- Job: ties the two frame rails of a mobile crane together under its front wheel motors, so that the wheels don't splay.
- Datum: midway between the rails, level with their lower edges, on the front axle's line.
- Rails: 40 thick, inner faces 435 to either side. Their lower edges are straight from 210 ahead of the axle to far behind it.
- Wheel motors: 280 across, axis 195.5 up. They reach in through the rails, so only the lowest 55 mm is free under them.
- Load: each wheel pushes up with 120 kN, 282 outside its rail's middle. Another cross member joins the rails, its middle 585 up.
- Wet floors, some knocks from below.
- 20 a year.

Each wheel twists its rail with 120 × 0.282 = 34 kN m. The upper member takes this as a push and this one as a pull, 575 apart, so the tie sees 59 kN.

A flat plate does that in the least height. I cut it from S355, 870 wide to fill the gap between the rails, and weld it flush with their lower edges. It runs 200 ahead of the axle and 200 behind, so the pull enters evenly on both sides of the motor, and it stops 10 short of where the rails' edges turn up.

At 20 thick it carries 59,000 / (400 × 20) = 7 MPa. Strength would allow less, but a thick plate shrugs off knocks and gives the welds something to hold. It leaves 35 mm under the motors. No holes and no bends are needed.

The model, in build123d:

```python
"""Front tie. The front axle's line lies at y = -830, and -y is ahead."""

from build123d import *

beam_plate = 20
rail_in = 435
front_tie = (-1030, -630)


def outline(*corners):
    """A face through corners (x, y), or (x, y, radius) where one is rounded."""
    area = sum(a[0] * b[1] - b[0] * a[1] for a, b in zip(corners, corners[1:] + corners[:1]))
    face = Face(Wire.make_polygon([c[:2] for c in (corners if area > 0 else corners[::-1])]))
    for x, y, radius in (c for c in corners if len(c) == 3 and c[2]):
        face = face.fillet_2d(radius, [face.vertices().sort_by_distance((x, y, 0))[0]])
    return face


def span(x0, x1, y0, y1, radius=0):
    return outline((x0, y0, radius), (x1, y0, radius), (x1, y1, radius), (x0, y1, radius))


with BuildPart() as plate:
    extrude(span(-rail_in, rail_in, *front_tie), beam_plate)

result = plate.part
```
